A bait boat's electronics are wired on the bench and put in as one unit. Design the plate that carries them. 150 a year, in damp air.

Datum: x aft from the plate's middle, y to starboard from the boat's centre line; mm.
- Power board, 68 x 190, centred at x 0, y -39. It stands on six M3 standoffs, 8 long in all, of the kind that clinch into a 4.2 mm hole in ductile sheet, at x ±30, y -130, -39 and 52.
- Autopilot, 54 x 39, centred at y 78, and receiver, 50 x 36, at y 118; both taped on.
- The plate rests on four soft adhesive pads, 20 x 20, at x ±24, y ±84, which keep vibration from the autopilot.
- Plugs are pushed on with up to 30 N.
- Free room: x -50 to 38, y ±141.

The standoffs settle the material: they clinch into ductile metal and need no nuts underneath, where only the soft pads' height is free. I use aluminium 5052, 2 mm, cut by laser; the six 4.2 mm holes are drilled in a jig to hold their size.

The units in a row reach from y -134 to 136, so the plate is 274 mm long. It is 74 mm wide, which gives the 68 mm board a 3 mm margin and leaves 7 mm from each standoff's centre to the edge.

The ends overhang the pads. The worst push is 30 N over the outer standoffs, 36 mm beyond the pads' edge: 1,080 N mm on a section of 74 x 2 mm is 22 MPa, far below yield. Flanges are therefore not needed, and the plate stays flat for the taped units. Corners are rounded by 6 mm to spare the leads beside them.

The model, in CadQuery:

```python
"""Tray."""

import cadquery as cq

BOARD_X = -170
BOARD_Y = -39
BOARD_HOLES = [(u, v) for u in (0, 91, -91) for v in (-30, 30)]  # along and across the board, from its middle
TRAY = (74, 274)
TRAY_X = BOARD_X
TRAY_T = 2
STANDOFF_HOLE = 4.2
STANDOFFS = [(BOARD_X - v, BOARD_Y + u) for u, v in BOARD_HOLES]

tray = (
    cq.Workplane("XY")
    .rect(*TRAY)
    .extrude(TRAY_T)
    .edges("|Z")
    .fillet(6)
    .faces(">Z")
    .workplane(origin=(0, 0, 0))
    .pushPoints([(x - TRAY_X, y) for x, y in STANDOFFS])
    .hole(STANDOFF_HOLE)
)

result = tray
```
